Once the cooling coil is inside, this part closes the top of an 80 mm glass condenser and connects it to the vacuum pump and the cooling water's outlet. Measured up from the jacket's open edge, where the bore is 75 mm, a 10 mm water tube inside ends at 9 mm height and 37 mm from the axis, and its GL 14 hose cap sits 58 mm out; the central water pipe rises to 24.5 mm, and a vacuum elbow with an NS 29/32 cone enters from above at 95 mm, held by a snap clip whose lower ring, 34.8 mm wide, lies 6 to 9 mm below that mouth. The condenser leans up to 30° from upright when the head is tilted, stands full vacuum with water, ethanol and acetone vapour, and is built 3,000 times a year.

Fusing decides the lower edge: it repeats the jacket's 80 mm outside and 2.5 mm wall, so both edges melt evenly. Under vacuum that wall carries 0.1 MPa × 40 / 2.5 = 1.6 MPa.

- **Straight part.** The cylinder continues past the water outlet before it curves in. The hose neck therefore joins a plain wall, 4 mm above the seam.
- **Shoulder.** It slopes at 43°. With the condenser leaning 30°, the flattest side still falls 13°, so condensate runs back down.
- **Socket.** The top narrows to an NS 29/32 socket, ground inside so that air pressure seals the elbow's cone in it.
- **Rim.** A bead about 42 mm wide surrounds the mouth, and the clip's 34.8 mm ring catches under it.

The dome is lathe-worked borosilicate, which resists the solvents and matches the jacket. It is annealed before the socket is ground. Fusing it to the jacket and the water tube leaves new stress in the glass, so the closed condenser is annealed again before it is put under vacuum.

The part in FreeCAD (millimetres):

```python
"""Condenser dome. NS 29/32 socket on top, GL 14 neck for the coolant.

z runs up the condenser's axis; the jacket's open edge lies at z = 276 (SEAM_Z), not at 0.
"""

import math

import FreeCAD as App
import Part
from FreeCAD import Vector

NS29 = 29.2
NS29_L = 32
GL = 14
GL_L = 12
JACKET_R = 40
JACKET_WALL = 2.5
SEAM_Z = 276
MOUTH_Z = 371
OUTLET_Z = 285
PORT_END = 58
PORT_ANGLE = 83
PORT_SEAL = JACKET_R - JACKET_WALL - 0.5  # the water tube inside ends here, and the neck is fused to it through the wall from outside
OUTLET = App.Placement(
    Vector(0, 0, OUTLET_Z),
    App.Rotation(Vector(0, 0, 1), PORT_ANGLE) * App.Rotation(Vector(0, 1, 0), 90),
)


def outline(points):
    """A face in the XZ plane from corners (x, z), rounded corners (x, z, r) and arcs (x, z, via x, via z)."""
    corners = [Vector(p[0], 0, p[1]) for p in points]
    edges = []
    last = corners[-1]
    for i, p in enumerate(points):
        corner = corners[i]
        if len(p) == 4:
            edges.append(Part.Arc(last, Vector(p[2], 0, p[3]), corner).toShape())
            last = corner
        elif len(p) == 3:
            r = p[2]
            back = (last - corner).normalize()
            ahead = (corners[i + 1] - corner).normalize()
            half = back.getAngle(ahead) / 2
            start = corner + back * (r / math.tan(half))
            end = corner + ahead * (r / math.tan(half))
            middle = corner + (back + ahead).normalize() * (r / math.sin(half) - r)
            edges.append(Part.LineSegment(last, start).toShape())
            edges.append(Part.Arc(start, middle, end).toShape())
            last = end
        else:
            edges.append(Part.LineSegment(last, corner).toShape())
            last = corner
    return Part.Face(Part.Wire(edges))


def turned(profile, place=App.Placement()):
    """The (r, z) profile revolved about z."""
    part = outline(profile).revolve(Vector(0, 0, 0), Vector(0, 0, 1), 360)
    return part.transformed(place.toMatrix())


def solid(profile, place=App.Placement()):
    """The same, closed to the axis at both ends."""
    ends = [(0, profile[-1][1]), (0, profile[0][1])]
    return turned(profile + ends, place)


def hose_neck(z0, z1, d=12):
    """A GL 14 neck that ends at z1."""
    outer = [(d / 2, z0), (d / 2, z1 - GL_L - 3), (GL / 2, z1 - GL_L - 1), (GL / 2, z1)]
    inner = [(d / 2 - 1.5, z0), (d / 2 - 1.5, z1 - GL_L - 3), (4.3, z1 - GL_L - 1), (4.3, z1 + 0.5)]
    return outer, inner


def cone(wide, length, z, way):
    """Both ends of a ground taper whose wide end lies at z."""
    return [(wide / 2, z), (wide / 2 - length / 20, z + way * length)]


def condenser_dome():
    r, end = JACKET_R - JACKET_WALL, MOUTH_Z - NS29_L
    outer = [
        (JACKET_R, SEAM_Z),
        (JACKET_R, 299, 16),
        (18.5, 319, 18),
        (16, end),
        (NS29 / 2 + 2.8, MOUTH_Z - 5.5),
        (NS29 / 2 + 6, MOUTH_Z - 4),
        (NS29 / 2 + 5.5, MOUTH_Z, NS29 / 2 + 6.6, MOUTH_Z - 1.8),
    ]
    inner = [
        (r, SEAM_Z - 1),
        (r, 298, 13.5),
        (16, 318, 20),
        (13.4, end - 2),
        *cone(NS29 + 0.1, NS29_L + 1, MOUTH_Z + 1, -1)[::-1],
    ]
    dome = solid(outer).cut(solid(inner))

    neck, bore = hose_neck(PORT_SEAL, PORT_END, 10)
    dome = dome.fuse(solid(neck, OUTLET)).removeSplitter()
    return dome.cut(solid(bore, OUTLET)).removeSplitter()


result = condenser_dome()
Part.show(result)
```
